A short axle joins two links in the stance lock of a prosthetic knee and carries 13 kN across it. Measured from its middle, it sits in a reamed 10 mm hole through an aluminium link 15 mm wide and turns with it; on each side a needle bearing without an inner ring, for a 10 mm shaft, spans from 9.55 to 19.55 mm in the cheeks of a fork 42 mm wide. It has to be pushed in from one side, through the fork and the link, and 1,500 are made a year. The fork's two thrust rings, with 10.1 mm bores, are then already in place; the bearings are pressed into the cheeks after the axle.

The needles run straight on this axle, so its surface must be hard. It also bends: 6.5 kN on each side, 7.05 mm from the link's face, makes 46 N m, or 480 MPa on 95.7 mm³. Case-hardened 16MnCr5 gives a hard skin over a tough core.

The axle is 39.1 mm long and ends level with the outer ends of the bearings. Only the middle is tight, on a land ground 0.03 mm over size. The raceways stay at 10 mm and pass the reamed hole freely, so pressing does not score them. Short ramps lead onto the land.

A 4 mm bore takes out 16% of the weight and under 3% of the bending strength. Cones at its ends carry the work between centres, so both raceways and the land are ground true to one another after hardening. The cones open at 90° and need 90° centres; the usual 60° ones would bear only on the edge of the bore.

The part in build123d (millimetres):

```python
"""Lock axle."""

from build123d import *

CUP_L = 10
MAIN_D = 10
PRESS = 0.03  # the land is ground this much over size; the raceways (h5) pass the link's reamed hole freely
LEAD_IN = 0.3
WASHER_T = 0.5
END_PLAY = 0.1
HALF = 21  # half the width of the fork
BACK_HALF = 7.5
FORK = BACK_HALF + WASHER_T + END_PLAY  # half the width of the fork's slot, in which the link runs
AXLE_CHAMFER = 0.5
AXLE_BORE = 4
CENTRE_D = 6.5
LAND_RAMP = 0.5


def axle_profile(d, half, bore, seat_half):
    """(diameter, z) of a hollow axle with a cone in each end, and a land that is tight in its seat."""
    end = [(bore, half - (CENTRE_D - bore) / 2), (CENTRE_D, half), (d - 2 * AXLE_CHAMFER, half), (d, half - AXLE_CHAMFER), (d, seat_half + LAND_RAMP - LEAD_IN), (d + PRESS, seat_half - LEAD_IN)]
    return end + [(x, -z) for x, z in end[::-1]]


LOCK_CUPS = (FORK + HALF - CUP_L) / 2  # where the bearings begin; they lie in the middle of the fork's cheeks
LOCK_AXLE = (MAIN_D, LOCK_CUPS + CUP_L, AXLE_BORE, BACK_HALF)
points = axle_profile(*LOCK_AXLE)

with BuildPart() as solid:
    with BuildSketch(Plane.XZ):
        Polygon(*[(d / 2, z) for d, z in points], align=None)
    revolve(axis=Axis.Z)

result = solid.part
```
